A robot's head turns on a geared motor that hangs in a small frame above the shoulders. Two side walls carry that frame, and the same wall must serve left and right.

Datum: the head's turning axis at the gear's seat; y to the rear, z up, mm.
- Above: a block from z = -8 to 0, y = -26 to 26, with M3 threads in its side at y = ±21, z = -4. Stay below z = 0, where the gear's ring begins.
- Below: a deck from z = -72 to -65, y = -26 to 12, with M3 threads at y = -16 and 6, z = -68.5.
- Both are 44 mm wide.
- The motor's lead, 3.3 mm thick, comes in from the side near y = -12, z = -25.

Turning the head puts up to 4.2 N m on the frame; it should feel stiff. 40 a year, indoors.

A flat plate does this, laser-cut from 3 mm 6061, with four clearance holes. Being flat and undrilled at the edges, it fits either side.

It is 52 mm deep like the block, and 71.5 high. The top stops half a millimetre under the gear's seat. At the rear foot the corner is cut off, as the deck ends at y = 12 and there is nothing to screw to behind it.

A window of 32 x 41 mm lets the lead in to the motor and saves weight. What remains are two uprights, 10 mm wide. The two walls stand 47 mm apart between their middles, so 4.2 N m pushes each with 89 N, or 45 N an upright. Bent between block and deck, an upright sees 45 x 20.5 / 50 = 18 MPa. It gives by 45 x 41³ / (12 x 69000 x 250) = 0.015 mm. At 23.5 mm from the axis that lets the head turn by 0.04 degrees, so the frame is stiff.

The model, in build123d:

```python
"""Neck plate. y and z are measured from the datum; x = 0 is the middle of the plate's thickness, which stands 23.5 mm to the left or right of the turning axis."""

import math
from types import SimpleNamespace as Sizes
from build123d import *

CLEAR = {2: 2.4, 2.5: 2.9, 3: 3.4, 4: 4.5, 5: 5.5, 6: 6.6, 8: 9}  # ISO 273
DOWEL = 5
PIN = 3
PIN_L = 6
ENCODER = 8
FLAT_ENCODER = (30, 5)
TWIST_BRAKE = Sizes(d=32, length=14, torque=0.14, grams=60)  # behind each arm's twist motor; the loaded forearm, held level, turns the rotor with 0.09 N m
GEAR = {11: Sizes(d=42, h=16, out=26, ratio=50, grams=140, case=(35, 4, 20, 2.5, 25), flange=(18, 4, 3), block=8, motor=(35, 26, 120), cap=ENCODER, brake=None, torque=0.12, stop=(22, PIN, PIN_L)),
        14: Sizes(d=55, h=19, out=34, ratio=100, grams=270, case=(47, 6, 30, 3, 28), flange=(22, 6, 3), block=8, motor=(50, 16, 160), cap=FLAT_ENCODER[1], brake=TWIST_BRAKE, torque=0.21, stop=(28.5, PIN, PIN_L)),
        17: Sizes(d=62, h=22, out=42, ratio=100, grams=420, case=(54, 6, 30, 3, 30), flange=(30, 6, 4), block=10, motor=(42, 32, 220), cap=ENCODER, brake=None, torque=0.32, stop=(33, DOWEL, 10))}
NECK_Z = 422
NECK_HALF = 26
NECK_T = 3
NECK_FOOT, NECK_DECK = 350, 7
DECK_BACK = 12
NECK_SCREWS = (-21, 21)
DECK_SCREWS = (-16, 6)
X = Vector(1, 0, 0)
Y = Vector(0, 1, 0)
DOWN = (Align.CENTER, Align.CENTER, Align.MAX)


def on_x(side, x, points):
    """Spots (y, z) on a face that looks along side * x."""
    return [Location(Plane((x, y, z), x_dir=Y, z_dir=X * side)) for y, z in points]


def drill(spots, d, depth):
    with Locations(*spots):
        Cylinder(d / 2, depth, align=DOWN, mode=Mode.SUBTRACT)


def about(width):
    return -width / 2, width / 2


def outline(*corners):
    """A face through corners (a, b) or (a, b, radius)."""
    stops = []
    for before, here, after in zip(corners[-1:] + corners[:-1], corners, corners[1:] + corners[:1]):
        p, radius = Vector(*here[:2]), here[2] if len(here) > 2 else 0
        u, v = ((Vector(*q[:2]) - p).normalized() for q in (before, after))
        half = math.acos(max(-1, min(1, u.dot(v)))) / 2
        run = radius / math.tan(half)
        stops.append((p + u * run, p + (u + v).normalized() * (radius / math.sin(half) - radius), p + v * run) if radius else (p,))
    edges = []
    for stop, following in zip(stops, stops[1:] + stops[:1]):
        if len(stop) > 1:
            edges.append(Edge.make_three_point_arc(*stop))
        if (following[0] - stop[-1]).length > 1e-6:
            edges.append(Edge.make_line(stop[-1], following[0]))
    face = Face(Wire(edges))
    return face if face.normal_at().Z > 0 else -face


def window(a, b, radius):
    return outline((a[0], b[0], radius), (a[1], b[0], radius), (a[1], b[1], radius), (a[0], b[1], radius))


def pad(plane, faces, span, mode=Mode.ADD):
    """Extrudes faces drawn on Plane.YZ, XZ or XY from one level of the third axis to another."""
    way = Vector(*map(abs, plane.z_dir))
    faces = faces if isinstance(faces, list) else [faces]
    extrude([Pos(way * min(span)) * plane.from_local_coords(f) for f in faces], abs(span[1] - span[0]), dir=way, mode=mode)


foot, t = NECK_FOOT - NECK_Z, GEAR[11].block
with BuildPart() as part:
    pad(Plane.YZ, outline((-NECK_HALF, foot), (DECK_BACK, foot), (NECK_HALF, foot + 14, 3), (NECK_HALF, -0.5), (-NECK_HALF, -0.5)), about(NECK_T))
    pad(Plane.YZ, window(about(32), (foot + 18, -13), 2), about(NECK_T), Mode.SUBTRACT)
    drill(on_x(1, NECK_T / 2, [(y, -t / 2) for y in NECK_SCREWS] + [(y, foot + NECK_DECK / 2) for y in DECK_SCREWS]), CLEAR[3], NECK_T)

result = part.part
```
